In a motor's spring-applied holding brake, a lined disc is squeezed against a fixed plate. Design that plate. Heights are from its friction face, positive away from the disc.

- Lining: a ring from 49 to 64 mm radius, pressed on with 1,460 N. The plate takes half the brake's torque, up to 37 N m.
- Support: three spacers of 9.9 mm diameter, on a radius of 70 mm at 50, 170 and 290 degrees. An M5 screw runs through each into the brake's body.
- Three more M5 cap screws, with 8.5 mm heads, lie behind the plate on the same radius at 65, 185 and 305 degrees. They are put in after the brake is assembled.
- A toothed hub of 61 mm diameter turns in the middle.
- Room: a bore of 159 mm, and a wall at +6.7 mm.
- 12,000 a year.

A wall 6.7 mm away leaves no room for screw heads on top of a stiff plate. So the plate is 5 mm thick with countersunk M5 screws, flush, and 1.7 mm stays free.

It is a ring of 155 mm outside and 90 mm inside. The bore clears the hub widely, yet starts 4 mm inside the lining's edge, so the lining is backed all over. Three open notches, 9.5 mm wide, let the other screws and their key pass. They end at a radius of 65.25 mm, just outside the lining.

Half the torque is 37 N m, which puts 37/0.07/3 = 176 N on each fixing. The lining's push is greater: 1,460/3 = 487 N on each screw. Between two spacers, 121 mm apart, it bends the 32.5 x 5 mm section with about 487 x 121/8 = 7,370 N mm, which makes 54 N/mm2 against a yield of 235. Mild steel is ample. The outline is blanked from plate, and both faces are ground, since the friction face must be flat. The three holes are then drilled and countersunk in a jig. A phosphate coat guards against rust.

The model, in FreeCAD:

```python
"""Brake plate."""

import math

import FreeCAD as App
import Part
from FreeCAD import Vector

CLEAR = {2.5: 2.9, 3: 3.4, 4: 4.5, 5: 5.5, 6: 6.6, 8: 9}
BRAKE_PAD_R = 70
BRAKE_R = 77.5
PLATE = 5
PLATE_BORE_R = 45
SPRING_CIRCLE_R = 70
SPACER_ANGLES = [50, 170, 290]
BRAKE_SCREW_ANGLES = [a + 15 for a in SPACER_ANGLES]
BRAKE_COUNTERBORE = 9.5


def polar(r, angle):
    return r * math.cos(math.radians(angle)), r * math.sin(math.radians(angle))


SPACERS = [polar(SPRING_CIRCLE_R, a) for a in SPACER_ANGLES]


def notched_ring(bore_r):
    """The plate's outline; the brake's fixing screws and their key pass through the notches."""
    origin, axis = Vector(0, 0, 0), Vector(0, 0, 1)
    # the disc's seam is turned into the first notch
    ring = Part.makeCylinder(BRAKE_R, PLATE).rotated(origin, axis, BRAKE_SCREW_ANGLES[0])
    notch = Part.makeBox(20, BRAKE_COUNTERBORE, PLATE, Vector(BRAKE_PAD_R, -BRAKE_COUNTERBORE / 2, 0))
    notch = notch.fuse(Part.makeCylinder(BRAKE_COUNTERBORE / 2, PLATE, Vector(BRAKE_PAD_R, 0, 0))).removeSplitter()
    ring = ring.cut([notch.rotated(origin, axis, a) for a in BRAKE_SCREW_ANGLES])
    corners = [
        e
        for e in ring.Edges
        if abs(e.CenterOfMass.z - PLATE / 2) < 0.01 and math.hypot(e.CenterOfMass.x, e.CenterOfMass.y) > BRAKE_R - 0.1
    ]
    ring = ring.makeFillet(2, corners)
    return ring.cut(Part.makeCylinder(bore_r, PLATE))


SUNK_HEAD = 11.2  # ISO 10642 M5

plate = notched_ring(PLATE_BORE_R)
sink_depth = (SUNK_HEAD - CLEAR[5]) / 2  # 90 degree countersink
for x, y in SPACERS:
    plate = plate.cut(Part.makeCylinder(CLEAR[5] / 2, PLATE, Vector(x, y, 0)))
    plate = plate.cut(Part.makeCone(CLEAR[5] / 2, SUNK_HEAD / 2, sink_depth, Vector(x, y, PLATE - sink_depth)))

result = plate
Part.show(result)
```
